A dry vane pump blows out up to 1.15 L/s of air in pulses, with graphite dust in it, through a 6.5 mm hole; a soft, replaceable insert has to quieten the pulses and catch dust on the way to the room. It lies in a box about 51 mm wide and 5 mm deep, from 33.5 to 59.5 mm above the pump's bore centre, that is screwed against a pad 36 mm wide ending 55.6 mm up; the box's lower wall closes on the pad, while behind the box, beside and above the pad, the way is open. Inside stand two posts of up to 8.2 mm diameter, 11 mm either side at 49 mm up, and a bolt head 9.2 mm across at 39 mm up, and the outlet is 11.5 mm to one side at 38 mm up; 3,000 pumps a year take one each.

All the gas must go through the insert and none round it. Felt does both jobs, and a flat outline can be die cut from sheet. At 6 mm it is 1 mm thicker than its room, so box and pad squeeze it tight.

The shape is an arch, open at the foot where the box closes on the pad. Its opening is 32 mm wide and 20 mm high, which keeps felt off the outlet, the posts and the bolt head. The upper corners have a 4 mm radius that follows the posts.

The legs are 9.5 mm wide. About 2 mm lie on the pad as a seal, and the rest stands beyond its edge, where the gas leaves through the back. The top band seals likewise.

The inner edge offers about 70 × 5 = 350 mm². Gas enters there at 1.15 L/s / 350 mm² = 3.3 m/s, a tenth of that in the outlet.

The model, in build123d:

```python
"""Silencer felt."""

from build123d import *

BOX_W = 56
BOX_FROM = 31
BOX_TO = 62
BOX_WALL = 2.5
PAD_TOP = 56
FELT_T = 6


def profile(points, plane=Plane.XZ):
    """A closed sketch through the points; a third number rounds that corner."""
    with BuildSketch(plane) as sketch:
        with BuildLine():
            Polyline([p[:2] for p in points], close=True)
        make_face()
        for u, v, radius in (p for p in points if len(p) == 3):
            fillet(sketch.vertices().sort_by_distance((u, v, 0))[0], radius)
    return sketch.sketch


FELT_HALF = [(16, BOX_FROM + BOX_WALL), (BOX_W / 2 - BOX_WALL, BOX_FROM + BOX_WALL, 2), (BOX_W / 2 - BOX_WALL, BOX_TO - BOX_WALL, 2)]
FELT = [*FELT_HALF, *[(-p[0], *p[1:]) for p in FELT_HALF[::-1]], (-16, PAD_TOP - 2.5, 4), (16, PAD_TOP - 2.5, 4)]

with BuildPart() as part:
    extrude(profile(FELT, Plane.XY), amount=FELT_T, dir=(0, 0, 1))

result = part.part
```
